Under the tractor's plastic deck, four crosspieces tie two lengthwise tubes together. Each one supports the deck at two points and an aerial between them.

Measure from the crosspiece's middle. The lengthwise tubes are 30 mm square steel with their inner faces at ±170 mm; keep the top faces level. The deck rests on rubber mounts 30 mm across at ±145 mm. From each mount an 8 mm peg points down, or an M8 screw comes up from below. The aerial stands in the middle on a foot up to 44 mm across and is held by a 5/8 inch bolt from below.

Somebody may lean on the deck with 1 kN, shared by the two mounts. Damp, with vibration. Twenty a year.

The same 30 × 30 × 2 mm S235 tube as its neighbours keeps the tops level and makes both ends plain square cuts. Each piece is sawn to 340 mm, the clear width, and drilled.

Three holes pass from top to bottom, and each takes a welded sleeve:
- 16 mm at ±145 mm, for sleeves that guide the pegs and let the M8 screws pull tight without crushing the tube.
- 21.5 mm in the middle, for a sleeve of 21.3 mm pipe round the aerial's bolt.

The flat top carries mounts and aerial with no brackets.

The load is small because the mounts sit only 25 mm from the welds: 500 N × 25 mm = 12.5 Nm. At the big middle hole, which takes most of the top and bottom walls, about 740 mm³ remain, so the stress is 17 MPa. The section is chosen for easy joints, not for strength.

The part in build123d (millimetres):

```python
"""Cross tube. It runs along z from one end, so its middle lies at z = 170; x points up."""

import math
from build123d import *

MOUNT_Y = 145
RAIL_Y = 160
RAIL_T = 10
RAIL_OUT = RAIL_Y + RAIL_T
CROSS_PIN_D = 8
TUBE = (30, 30, 2)
BOLT_SLEEVE, ANTENNA_SLEEVE = (10.88, 15.88, 16), (16.7, 21.3, 21.5)


def rod(start, end, d, mode=Mode.ADD):
    way = Vector(end) - Vector(start)
    add(Solid.make_cylinder(d / 2, way.length, Plane(start, z_dir=way)), mode=mode)


def sawn(width, height, wall, length, mitres=(0, 0)):
    """Tube or bar along z from 0, its width along x; the ends are mitred across the width."""
    with BuildPart() as piece:
        with BuildSketch(Plane.XY.offset(-width)):
            if wall:
                RectangleRounded(width, height, 1.5 * wall)
                RectangleRounded(width - 2 * wall, height - 2 * wall, wall / 2, mode=Mode.SUBTRACT)
            else:
                Rectangle(width, height)
        extrude(amount=length + 2 * width)
        for z, mitre, keep in zip((0, length), mitres, (Keep.TOP, Keep.BOTTOM)):
            split(bisect_by=Plane((0, 0, z), z_dir=(-math.tan(math.radians(mitre)), 0, 1)), keep=keep)
    return piece.part


def cross_hole(z, d=CROSS_PIN_D):
    rod((-30, 0, z), (30, 0, z), d, Mode.SUBTRACT)


tube = sawn(*TUBE, 2 * RAIL_OUT)
with BuildPart() as cross:
    add(tube)
    for y, (*_, d) in ((-MOUNT_Y, BOLT_SLEEVE), (0, ANTENNA_SLEEVE), (MOUNT_Y, BOLT_SLEEVE)):
        cross_hole(RAIL_OUT + y, d)

result = cross.part
```
